Cover for the belt drives on the two sides of a welding robot's wrist fork. Both sides should take the same piece: 600 a year.

Datum: the wrist axis and the cover's sealing plane; x points to the tool.
- Fork face: ±52 mm high, with a round end of R62 about the axis.
- M4 threads at (−208, ±45.5), (−100, ±45.5) and (39.2, ±39.2).
- The opening in the fork reaches back to x = −215 and is ±39 mm high, with a round end of R49.
- Pulleys turn at x = 0 and, by side, at −187.5 or −139.5. The rear one shifts 2 mm back and 5 mm forward.
- Pulley flanges, 26 mm across, stand 3.9 mm out of the plane; hubs, 16 mm across, 11.4 mm.
- A flat gasket seals it. Spatter, dust and splashes; fitters open it to tension belts.

Hubs that stand 11.4 mm out rule out a flat sheet, and a pressed hood would need a tool. A sand casting in A356 needs only a pattern and a core box, and resists spatter.

The base is a 6 mm plate that follows the fork's face and ends at x = −224. Over the belt it rises to a bulge 17.2 mm high, with a 4 mm roof and sides about 5 mm thick. The room inside is 13.2 mm deep, which leaves 1.8 mm above the hubs.

The bulge is long enough for the rear pulley at −189.5, its furthest place. The nearer pulley of the other side fits in the same room. The piece is symmetrical about its long axis, so it turns over to the other side.

All sides of the bulge slope, which frees the pattern. The sealing face is milled flat. The six M4 heads sit in counterbores 2.5 mm deep, which give them a flat seat and leave 3.5 mm of metal underneath.

The model, in build123d:

```python
"""Fork cover."""

import math
from functools import cache
from build123d import *

STOCK = 3
CLEAR = {3: 3.4, 4: 4.5, 5: 5.5, 6: 6.6, 8: 9, 10: 11, 12: 13.5, 16: 18}
SINK = {3: 6.5, 4: 8, 5: 10, 6: 11, 8: 15, 10: 18, 12: 20}
FLIP = Rot(180, 0, 0)


def circle(pcd, count, start=0):
    """Points on a bolt circle."""
    return [(pcd / 2 * math.cos(a), pcd / 2 * math.sin(a)) for a in (math.radians(start + 360 * k / count) for k in range(count))]


def at(points, z=0, frame=Location(), down=False):
    """Places at points of a frame's level z, looking up or down."""
    return [frame * Pos(x, y, z) * (FLIP if down else Location()) for x, y in points]


CENTRE = [(0, 0)]
FORK_H = 52
CHEEK_R = 62
FORK_COVER_END, FORK_COVER_T, FORK_COVER_H = 224, 6, 17.2
FORK_COVER_SCREWS = [(x, side * 45.5) for x in (-208, -100) for side in (1, -1)] + circle(111, 1, 45) + circle(111, 1, -45)


def outline(points, plane=Plane.XY):
    """A polygon; a third number rounds that corner."""
    spots, stretches = [Vector(p[:2]) for p in points], []
    for k, (spot, point) in enumerate(zip(spots, points)):
        back, on = (spots[k - 1] - spot).normalized(), (spots[(k + 1) % len(spots)] - spot).normalized()
        half, r = math.radians(back.get_angle(on)) / 2, point[2] if len(point) > 2 else 0
        stretches.append([spot + back * r / math.tan(half), spot + (back + on).normalized() * r * (1 / math.sin(half) - 1), spot + on * r / math.tan(half)] if r else [spot])
    edges = []
    for here, ahead in zip(stretches, stretches[1:] + stretches[:1]):
        if len(here) > 1:
            edges.append(Edge.make_three_point_arc(*here))
        edges.append(Edge.make_line(here[-1], ahead[0]))
    face = Face(Wire(edges))
    return plane * (face if face.normal_at().Z > 0 else -face)


def turned(points):
    """A body of revolution about z, from (radius, z) corners."""
    with BuildPart() as body:
        revolve(outline(points, Plane.XZ), Axis.Z)
    return body.part


def cut(tool, places):
    with Locations(*places):
        add(tool, mode=Mode.SUBTRACT)


def sunk(m, depth, sink):
    """A screw's hole with a counterbore."""
    return turned([(0, 0), (SINK[m] / 2, 0), (SINK[m] / 2, -sink), (CLEAR[m] / 2, -sink), (CLEAR[m] / 2, -depth), (0, -depth)])


def faced(w, h=None):
    """The stock that is milled off above a round or an oblong face."""
    return Solid.make_box(w, h, 3 * STOCK, Plane((-w / 2, -h / 2, 0))) if h else Solid.make_cylinder(w / 2, 3 * STOCK)


def cheek(back, half, radius, corner, blend=25):
    """A side view of the fork: a bar that swells to a round end about the wrist axis."""
    with BuildSketch() as sketch:
        add(outline([(-back, -half, corner), (0, -half), (0, half), (-back, half, corner)]))
        Circle(radius)
        fillet([v for v in sketch.vertices() if abs(abs(v.Y) - half) < 1e-3 and -radius < v.X < 0], blend)
    return sketch.face()


def cover_bulge(inset, low, high):
    """The raised way of the belt."""
    with BuildPart() as bulge:
        loft([Pos(0, 0, z) * cheek(213 - inset - step, 27 - inset - step, 45 - inset - step, 18 - inset - step, 14 + inset + step) for z, step in ((low, 0), (high - 4, 2), (high, 6))], ruled=True)
    return bulge.part


@cache
def fork_cover_form():
    with BuildPart() as cover:
        loft([Pos(0, 0, z) * cheek(FORK_COVER_END - step, FORK_H - step, CHEEK_R - step, 14 - step, 25 + step) for z, step in ((-2, 0), (FORK_COVER_T - 1, 0.3), (FORK_COVER_T, 1.3))], ruled=True)
        add(cover_bulge(0, FORK_COVER_T - 1, FORK_COVER_H))
    return cover.part


@cache
def fork_cover_room():
    return cover_bulge(4, -2, FORK_COVER_H - 4)


with BuildPart() as cover:
    add(fork_cover_form())
    add(fork_cover_room(), mode=Mode.SUBTRACT)
    cut(faced(600, 140), at(CENTRE, down=True))
    cut(sunk(4, FORK_COVER_T, 2.5), at(FORK_COVER_SCREWS, FORK_COVER_T))

result = cover.part
```
